- Closes the outer end of a hollow arm on a truck's signal head, and carries a lamp that throws a blue line on the floor.
- Arm: square steel tube, 70 × 70 outside, 3 mm wall, outer corners R8, cut off square.
- Lamp: 160 g, on a threaded stem M16 × 1, 10 mm long, with a foot 30 mm across. Its axis is 8 mm below the tube's middle. A thin nut, 2.5 mm high, holds it from inside.
- Indoors, with the truck's vibration. The end is about 2 m above the floor and in plain view, so it should look like part of the arm.
- Needed: 600 a year, two on each truck.

A flat plate welded over the tube's end is enough for a 160 g lamp. I give it the tube's own outline, 70 × 70 with R8 corners, so that the seam can be dressed flush and disappears under the paint.

Mild steel S235 of 3 mm matches the tube's wall, and both sides of the seam heat alike. The thickness also suits the lamp: plate and nut use 5.5 mm of the 10 mm stem.

The one hole is 16.5 mm, 8 mm below the middle, and leaves the stem 0.5 mm of play. Outline and hole are laser cut together, with no bends.

The model, in CadQuery:

```python
"""Wing end."""

import cadquery as cq

SHEET = 3
WING = (70, 70)
WING_LAMP = (0, -8)
STEM_HOLE = 16.5

result = (
    cq.Workplane("XY")
    .box(WING[0], WING[1], SHEET)
    .edges("|Z")
    .fillet(8)
    .faces(">Z")
    .workplane(origin=(0, 0, 0))
    .pushPoints([WING_LAMP])
    .hole(STEM_HOLE)
)
```
